- Job: a fixed tube that leads a robot's cables up through its turning waist and keeps the gearbox grease away from them.
- Datum: the base's seat face for the gearbox, z = 0, on the waist axis. The base has a 100 mm bore there, 25 mm deep, with a 30° lead-in.
- A lip seal for a 100 mm shaft sits in the turret from z = 198 to 210 and turns round the tube at up to 110°/s.
- Gearbox parts leave a room of 150 mm diameter up to z = 30, then 110 mm up to z = 160.
- A turning bush begins at z = 222. A plastic liner, 88 mm outside, presses into the tube; its 5 mm rim lies on the tube's top end.
- Grease outside, cables inside. No load beyond seal friction and rubbing cables.
- 150 a year.

The tube must stand still, carry a running seal near its top and be grease-tight at its foot. Everything is round about one axis, so it is turned and blackened. For the seal that isn't enough: turning leaves a fine spiral, which carries grease out under the lip, and a mild steel such as S235 is so soft that the lip wears a groove into it. So the tube is of C45, and has a track from z = 195 to 208, induction-hardened to at least 45 HRC, then plunge-ground to 100 h11 and Ra 0.2 to 0.8. The grinding comes last, after the blackening, and leaves the track bright.

- The outside is 100 mm, to suit the seal, and ends at z = 213. That is 3 mm past the seal and leaves 4 mm between the liner's rim and the bush. The seal comes down on the top lip first, and for that a 100 mm shaft needs a slope of 30° at most, down to 94.5 mm. A plain 2 mm chamfer would slope at 45° and end at 96 mm, so the top has a taper instead, 2.75 mm deep and 4.8 mm long. It starts at z = 208.2, clear of the lip, which runs near z = 201.
- The liner's designer is asked to make its rim 94 mm across instead of 96, so that the lip passes it too. The bore's chamfer under the rim is only 0.8 mm, which leaves the rim a seat 2.2 mm wide; with 2 mm it would be 1 mm.
- The 88 mm bore takes the liner and leaves a 6 mm wall.
- An 18 mm spigot, 0.16 mm under the base's bore, centres the tube. Its groove leaves a 3 mm O-ring 2.3 mm up to the bore's wall, which squeezes the ring by 23 % and shuts the grease in.
- A flange of 140 x 8 mm takes four M6 screws on a 122 mm circle. Flange and heads reach z = 14, inside the 150 mm room.

The model, in build123d, holds the tube's shape. The steel and the track's treatment stand in it as a comment, and the liner is left out.

```python
"""Cable sleeve."""

import math
from dataclasses import dataclass
from build123d import *

@dataclass(frozen=True)
class Holes:
    """Like holes from one face, whose z points out of the metal. A tapped hole is named by its thread."""
    name: str
    face: Plane
    spots: list
    d: float
    depth: float
    kind: str = "drilled"  # or tapped, reamed
    through: bool = False
    counterbore: tuple = ()  # diameter, depth
    countersink: float = 0
    fine: float = 0  # the pitch, if it isn't coarse

    @property
    def pitch(self):
        return self.fine or COARSE[self.d]

    @property
    def drill(self):
        return {"drilled": self.d, "reamed": self.d - 0.3}.get(self.kind) or round(self.d - self.pitch + 0.01, 1)

    @property
    def drilled_depth(self):
        return self.depth + (0 if self.through or self.kind == "drilled" else 0.5 if self.kind == "reamed" else 2.5 * self.pitch)

    def places(self, lift=0):
        return [self.face.location * Pos(x, y, lift) for x, y in self.spots]


@dataclass(frozen=True)
class Groove:
    """An O-ring's groove in a machined floor; middle: its mean diameter."""
    name: str
    floor: Plane
    middle: float


@dataclass(frozen=True)
class Flat:
    """A faced pad, inside a rectangle about its floor's origin."""
    name: str
    floor: Plane
    long: float
    wide: float
    high: float = 3


@dataclass(frozen=True)
class Lugs:
    """Cast on at the parting, to clamp a casting to the machine's table. The last cut takes them off, but for a low stub. spots: each stub's x and y, and the way out."""
    parting: float
    spots: list

    def frames(self):
        return [up(self.parting, (x, y)).rotated((0, 0, angle)) for x, y, angle in self.spots]


def polar(radius, angle, about=(0, 0)):
    return (about[0] + radius * math.cos(math.radians(angle)), about[1] + radius * math.sin(math.radians(angle)))


def ring(circle, count, start=0, about=(0, 0)):
    return [polar(circle / 2, start + 360 * k / count, about) for k in range(count)]


def grid(xs, ys):
    return [(x, y) for x in xs for y in ys]


def rounded_box(long, wide, corner, at=(0, 0)):
    return [(at[0] + sx * (long / 2 - corner), at[1] + sy * (wide / 2 - corner), corner) for sx, sy in ((-1, -1), (1, -1), (1, 1), (-1, 1))]


def up(z, at=(0, 0)):
    return Plane((*at, z), x_dir=(1, 0, 0), z_dir=(0, 0, 1))


COARSE = {3: 0.5, 4: 0.7, 5: 0.8, 6: 1, 8: 1.25, 10: 1.5, 12: 1.75, 16: 2, 20: 2.5}
CLEAR = {3: 3.4, 4: 4.5, 5: 5.5, 6: 6.6, 8: 9, 10: 11, 12: 13.5, 16: 17.5, 20: 22}
LEAD_IN = 0.8
PLAY = 0.04  # off the shaft of a sliding fit
GROOVE_DEEP = 2.3
GROOVE_WIDE = 4
LUG = (46, 26, 14)
SLEEVE, SLEEVE_BORE, SLEEVE_TOP, SLEEVE_FLANGE, SLEEVE_FLANGE_THICK, SLEEVE_SPIGOT, SLEEVE_GROOVE_AT = 100, 88, 213, 140, 8, 18, -10
SLEEVE_TIP, SLEEVE_TAPER = 94.5, 4.8  # the top end's diameter, and the length of the taper down to it, which opens the seal's lip
SLEEVE_HOLES = Holes("flange screws", up(SLEEVE_FLANGE_THICK), ring(122, 4, 45), CLEAR[6], SLEEVE_FLANGE_THICK, through=True)


def outline(circles, inset=0):
    """The face inside a line drawn taut round circles (x, y, radius), anticlockwise; a negative radius is a hollow."""
    circles = [(Vector(x, y), r - inset) for x, y, r in circles]
    runs, edges = [], []
    for (a, ra), (b, rb) in zip(circles, circles[1:] + circles[:1]):
        way = math.atan2((b - a).Y, (b - a).X) - math.asin((rb - ra) / (b - a).length)
        left = Vector(-math.sin(way), math.cos(way))
        runs.append((a - left * ra, b - left * rb, Vector(math.cos(way), math.sin(way))))
    for (start, end, way), following in zip(runs, runs[1:] + runs[:1]):
        edges.append(Edge.make_line(start, end))
        if (following[0] - end).length > 1e-6:
            edges.append(Edge.make_tangent_arc(end, way, following[0]))
    return Face(Wire(edges))


def prism(circles, low, high, inset=0):
    return Solid.extrude(Pos(0, 0, low) * outline(circles, inset), (0, 0, high - low))


def turned(profile, at=Plane.XY):
    """A solid of revolution about z through (diameter, z); a third number rounds that corner, or bevels it if negative."""
    face = Face(Wire.make_polygon([(p[0] / 2, 0, p[1]) for p in profile]))
    for d, z, radius in (p for p in profile if len(p) == 3):
        corner = [min(face.vertices(), key=lambda v: math.hypot(v.X - d / 2, v.Z - z))]
        face = face.fillet_2d(radius, corner) if radius > 0 else face.chamfer_2d(-radius, -radius, corner)
    return at * Solid.revolve(face, 360, Axis.Z)


def rod(d, start, end, at=Plane.XY):
    return turned([(0, start), (d, start), (d, end), (0, end)], at)


def hole_shapes(holes):
    """What the tools take out for these holes; a blind one ends in the drill's point."""
    mouth = [(0, 0), (holes.d, 0)]
    if holes.counterbore:
        wide, deep = holes.counterbore
        mouth = [(0, 0), (wide, 0), (wide, -deep), (holes.d, -deep)]
    elif holes.countersink:
        mouth = [(0, 0), (holes.countersink, 0), (holes.d, (holes.d - holes.countersink) / 2)]
    elif holes.through:
        mouth = [(0, 2), (holes.d, 2)]
    end = [(0, -holes.depth)]
    if not holes.through:
        end = [(holes.drill, -holes.depth), (holes.drill, -holes.drilled_depth)] * (holes.kind != "drilled") + [(0, -holes.drilled_depth - 0.3 * holes.drill)]
    tool = turned(mouth + [(holes.d, -holes.depth)] + end)
    return [place * tool for place in holes.places()]


def machine(*features):
    """Cuts seats, flats, grooves, holes and clamping lugs from the part that is being built."""
    tools = []
    for feature in features:
        if isinstance(feature, Holes):
            tools += hole_shapes(feature)
        elif isinstance(feature, Lugs):
            tools += [frame * Solid.make_box(LUG[0] + 1, LUG[1] + 2, LUG[2] + 2, up(-LUG[2] / 2 - 1, (0, -LUG[1] / 2 - 1))) for frame in feature.frames()]
        elif isinstance(feature, Flat):
            tools.append(feature.floor * prism(rounded_box(feature.long, feature.wide, 1), 0, feature.high + 0.5))
        elif isinstance(feature, Groove):
            tools.append(turned(grid((feature.middle - GROOVE_WIDE,), (0, -GROOVE_DEEP)) + grid((feature.middle + GROOVE_WIDE,), (-GROOVE_DEEP, 0)), feature.floor))
        elif feature.fit:
            long, angle = feature.lead_in
            mouth = feature.d + 2 * (long + 0.5) * math.tan(math.radians(angle))
            tools.append(turned([(0, 0), (feature.d, 0), (feature.d, feature.high - long), (mouth, feature.high + 0.5), (0, feature.high + 0.5)], feature.floor))
        else:
            tools.append(rod(feature.d, 0, feature.high + 0.5, feature.floor))
    add(tools, mode=Mode.SUBTRACT)


def step(d, low, high, mode=Mode.ADD):
    """Adds a round step about z to the part that is being built."""
    with Locations((0, 0, (low + high) / 2)):
        Cylinder(d / 2, abs(high - low), mode=mode)


def bore(d, low, high):
    step(d, low, high, Mode.SUBTRACT)


def groove(d, at):
    """The diameter and the ends of an O-ring's groove, in a spigot for a bore of d."""
    return d - 2 * GROOVE_DEEP, at - GROOVE_WIDE / 2, at + GROOVE_WIDE / 2


def cut_groove(d, at):
    floor, low, high = groove(d, at)
    add(turned([(floor, low), (d, low), (d, high), (floor, high)]), mode=Mode.SUBTRACT)


def rims(builder, *circles):
    """The round edges about z of these (diameter, z)."""
    return [e for e in builder.edges().filter_by(GeomType.CIRCLE) if any(abs(2 * e.radius - d) < 0.2 and (e.arc_center - Vector(0, 0, z)).length < 0.01 for d, z in circles)]


with BuildPart() as sleeve:
    step(SLEEVE - 4 * PLAY, -SLEEVE_SPIGOT, 0)
    cut_groove(SLEEVE, SLEEVE_GROOVE_AT)
    step(SLEEVE_FLANGE, 0, SLEEVE_FLANGE_THICK)
    # C45; the seal's track, z = 195 to 208, is induction-hardened to at least 45 HRC, then plunge-ground to 100 h11 and Ra 0.2 to 0.8
    add(turned([(0, SLEEVE_FLANGE_THICK), (SLEEVE, SLEEVE_FLANGE_THICK), (SLEEVE, SLEEVE_TOP - SLEEVE_TAPER), (SLEEVE_TIP, SLEEVE_TOP), (0, SLEEVE_TOP)]))
    bore(SLEEVE_BORE, -SLEEVE_SPIGOT, SLEEVE_TOP)
    chamfer(rims(sleeve, (SLEEVE_BORE, -SLEEVE_SPIGOT)), 2)
    chamfer(rims(sleeve, (SLEEVE_BORE, SLEEVE_TOP), (SLEEVE, -SLEEVE_SPIGOT)), LEAD_IN)
    machine(SLEEVE_HOLES)

result = sleeve.part
```
